In a hollow robot joint, this part carries the output's angle back to an encoder and keeps the wires off the spinning motor shaft.

Positions run rearward from the front face of the output flange's web:
- Flange: bore 35 mm. A shaft seal fills it from 1.7 to 5.7 mm. In front, screw heads begin at radius 35 mm.
- Motor shaft: bore 23 mm, from 2.2 to 99.8 mm, up to 3,030 rpm. No contact.
- Plain bush, bore 22.3 mm, from 101.2 to 103.6 mm.
- Encoder hub: bore 22 mm, from 104.2 mm. It rests on this part's end at 110.2 mm. Its set screw sits at 108.2 mm, at 155°, and must find the same angle after each removal.
- Wires need an 18 mm way and twist 166° each way.
- 1,000 a year.

Everything has to fit between the wires and a 23 mm spinning bore. A tube of 21.96 mm outside and 19 mm inside leaves 0.52 mm to the shaft, a wall of almost 1.5 mm and 1 mm more than the wires ask for.

It is turned on centres from drawn aluminium tube, since the long body has to run true to its seat.

At the front, a head 39 mm across and 2 mm thick stands square against the flange. Behind it a short seat, 34.94 mm across and 1.7 mm long, is bonded in the 35 mm bore and stops where the seal begins. The bore's front mouth is rounded to 1.8 mm, because the wires rub there as they twist.

The plain bush steadies the far end. A flat, 4 mm long and just under 0.3 mm deep, faces the set screw at 155°, but alone it would bring the encoder back only roughly. The flat is 4.9 mm wide and a flat screw tip 1.4 mm, so friction could hold the hub about 5° off. A 90° V-groove therefore runs along the flat's middle, 0.5 mm deep and open at the tube's end, which leaves 0.7 mm of wall. The hub's designer is asked for an M3 x 8 set screw with a 90° cone point in place of the flat tip. The groove is only 1 mm wide, so the hub is turned until the point drops in, and there it centres itself. The screw is tightened to just 0.1 N m and kept by thread lock. That presses with about 250 N, and the thin wall shears at about 450 N; a usual 0.5 N m would drive the point through to the wires.

The model, in build123d:

```python
"""Elbow output tube. z runs rearward; the front face of the flange's web lies at z = -61.7."""

from math import sqrt
from types import SimpleNamespace as Sizes
from build123d import *

ROUND = "round"  # marks a corner of an outline that has a radius
SLIP = 0.02  # off the radius of a spigot
BOND = 0.03  # glue line
BAND_T = 1.2  # rubber band over each seam's screws
HEAD_SUNK = 0.2  # seam screws lie so far under the groove's floor
RUN_GAP = 0.5  # between a housing and its output flange
SEAM_WALLS = {3: (6, 5.5, 10), 4: (7, 6, 12), 5: (8, 7, 14)}  # by thread: wall of the socket, wall of the spigot, length of the screws


def seam(r, rim, band, length, m, count):
    """A socket over a spigot, with a ring of radial screws under a band."""
    wall, spigot_wall, screw = SEAM_WALLS[m]
    return Sizes(r=r, rim=rim, band=band, width=rim + band, fit=r - wall, bore=r - wall - spigot_wall, pin_r=r - wall - spigot_wall / 2, length=length, depth=length + 0.3,
                 m=m, screw=screw, count=count, screw_z=rim + band / 2, head_r=r - BAND_T - HEAD_SUNK)


ELBOW_SEAM = seam(r=58, rim=6, band=10, length=16, m=4, count=10)
AUX, SAFE, FUSED = "+48V_AUX", "+48V_SAFE", "+48V_WRIST"  # rails beside the motors' own
LARGE = Sizes(name="Large", shaft=30, end=28, flats=28.4, shoulder=33, shaft_bore=23, bearing=42, balls=22, seal=37, nose_seal=(35, 4), hub=50, tube=22, tube_bore=19, tube_head=39,
              ring=(30, 44), pole=2, star=34, star_root=25, pin_r=32, board=45, post_r=39.5, posts=(0, 120, 240), press=0.022, spring_h=1.3, preload=300, lead_hole=9, lead_angle=-15,
              bridge_x=(-14, 21), bridge_y=(-23.5, -35, -43), bridge_screws=((-9, -38.5), (14, -38.5)), pad_w=18,
              tube_plug=(5, 35), branch_plug=(31, 14), motor_plug=(29, -22.6), brake_plug=(-30, 24), tie_offset=6.5, lead_wire="AWG16 PTFE",
              tube_pins=[AUX, "CANH", "+48V", "+48V", "+48V", FUSED, "GND", "CANL", "GND", "GND", SAFE, None],
              branch_pins=[AUX, "CANH", "+48V", "+48V", "+48V", "GND", "CANL", "GND", "GND", SAFE])
BEARING_W = 7
LIP_SEAL_W = 4
CARRIER_WALL = 2.5
CARRIER_FLOOR = 6
PLATE_WEB = 2.5
FRICTION_Z = 4.3
READ_GAP = 1.4
BOARD_POST, BOARD_T = 15, 1.6
TOP_RING_Z = BOARD_POST + BOARD_T + READ_GAP
TUBE_IN_HUB = 6
TUBE_HEAD_T = 2
TUBE_FLAT = 0.3
TUBE_GROOVE = 0.5  # depth of the V along the flat's middle, which centres the set screw's cone point
MOUTH_R = 1.8
SET_SCREW_Z, SET_SCREW_ANGLE = 4, 155  # its cone point seats in the groove of the tube's flat
CAP_WALL = 2.5


def joint_size(**given):
    """One size of joint, its z running rearward."""
    s = Sizes(**given)
    s.front = -s.out + s.seam.width + RUN_GAP  # the housing's mouth
    s.mouth = s.gear / 2 + 0.5  # seat of the output seal
    s.seal_back = s.spline_z + LIP_SEAL_W
    s.web = -s.out + s.seam.depth  # floor of the output's socket
    s.ring_z = s.spline_z + s.spline_w + 1  # face of the crossed roller's outer ring
    s.gear_back = s.spline_z + s.gear_l
    s.carrier_z = s.gear_back + s.plate_t
    s.ledge = s.carrier_z + s.flange_t
    s.ledge_back = s.ledge + s.ledge_t
    s.bearing_z = s.gear_back + PLATE_WEB - BEARING_W  # front bearing
    s.stack_z = s.gear_back + PLATE_WEB + 1 + s.coil
    s.floor = s.stack_z + s.stack + s.coil + s.coil_gap  # rear bearing
    s.back = s.floor + CARRIER_FLOOR
    s.spring_z = s.back + FRICTION_Z - s.kit.spring_h
    s.carrier_r = s.stator / 2 + CARRIER_WALL
    s.coil_room = s.stator / 2 - s.stack_rim + 0.5
    s.lead_z = s.stack_z + s.stack + s.coil / 2
    s.cap_seat = s.ledge_back + s.pillar + CAP_WALL
    fore, aft = sqrt(s.belly - s.seam.r), sqrt(s.belly - s.top_r)
    s.belly_z = s.front + (s.top - s.front) * fore / (fore + aft)
    s.bow = (s.belly - s.seam.r) / (s.belly_z - s.front) ** 2
    return s


ELBOW = joint_size(name="Elbow", kit=LARGE, seam=ELBOW_SEAM, out=78, belly=61, top=72, top_r=56.5, edge=6, wall=3.5, rim=(58, 40, 18), cap_rim=(61, 49, 32),
                   frame=25, ratio=101, gear=110, gear_pcd=102, m=4, gear_screw=40, gear_l=34, hat_t=3.3, race=89, roller=5.5, teeth=63.5,
                   spline=85, spline_w=10, spline_pcd=77, spline_z=-56, out_screws=12, out_screw=25, plate_t=4, flange_t=4.5, ledge_t=9.5, ledge_r=45.5,
                   stator=85, stack=23, coil=5.5, coil_gap=3, air_d=63, rotor=51, stack_rim=2.2, slots=18, spring_t=0.8, spring_free=1.75, newtons=455,
                   pillar=65, pillar_m=4, pillar_r=50, pillars=(45, 135, 225, 315), motor=(2.4, 7, 0.18), rpm=3100, amps=10.5, rated=140, peak=204, speed=180)
UP = (Align.CENTER, Align.CENTER, Align.MIN)
SWAP = Location(Plane((0, 0, 0), x_dir=(0, 0, 1), z_dir=(1, 0, 0)))  # z along x, x along z


def broken(points):
    """An outline of (r, z). A third number chamfers that corner; with ROUND after it, it rounds a square one."""
    out = []
    for before, here, after in zip(points[-1:] + points[:-1], points, points[1:] + points[:1]):
        if len(here) == 2:
            out.append(here)
            continue
        corner = Vector(here[:2])
        back, on = [(Vector(other[:2]) - corner).normalized() * here[2] for other in (before, after)]
        start, middle, end = [tuple(corner + shift)[:2] for shift in (back, (back + on) * (1 - sqrt(0.5)), on)]
        out += [start, (*middle, ROUND), end] if ROUND in here else [start, end]
    return out


def turned(points):
    outline = broken(points)
    with BuildPart() as part:
        with BuildSketch(Plane.XZ):
            with BuildLine():
                for before, here, after in zip(outline[-1:] + outline[:-1], outline, outline[1:] + outline[:1]):
                    if ROUND in here:
                        ThreePointArc(before, here[:2], after)
                    elif ROUND not in after:
                        Line(here, after)
            make_face()
        revolve(axis=Axis.Z)
    return part.part


def radial(r, angle, z):
    """A place on a barrel, its z pointing outward."""
    return Rot(0, 0, angle) * Pos(r, 0, z) * SWAP


def output_tube_outline(s):
    k, head, tail = s.kit, s.web - TUBE_HEAD_T, s.back + TOP_RING_Z + TUBE_IN_HUB
    seat, seal_z, body = k.nose_seal[0] / 2 - BOND, s.spline_z - k.nose_seal[1], k.tube / 2 - SLIP
    return [(k.tube_bore / 2, head, MOUTH_R, ROUND), (k.tube_head / 2, head, 0.3), (k.tube_head / 2, s.web), (seat, s.web), (seat, seal_z), (body, seal_z),
            (body, tail, 0.3), (k.tube_bore / 2, tail, 0.3)]


s = ELBOW

with BuildPart() as part:
    add(turned(output_tube_outline(s)))
    with Locations(radial(s.kit.tube / 2 - TUBE_FLAT, SET_SCREW_ANGLE, s.back + TOP_RING_Z + SET_SCREW_Z)):
        Box(2 * (TUBE_IN_HUB - SET_SCREW_Z), s.kit.tube, 1, align=UP, mode=Mode.SUBTRACT)
    with Locations(radial(s.kit.tube / 2 - TUBE_FLAT - TUBE_GROOVE, SET_SCREW_ANGLE, s.back + TOP_RING_Z + SET_SCREW_Z)):  # a box on its edge cuts the V
        Box(2 * (TUBE_IN_HUB - SET_SCREW_Z), 1, 1, rotation=(45, 0, 0), align=(Align.CENTER, Align.MIN, Align.MIN), mode=Mode.SUBTRACT)

result = part.part
```
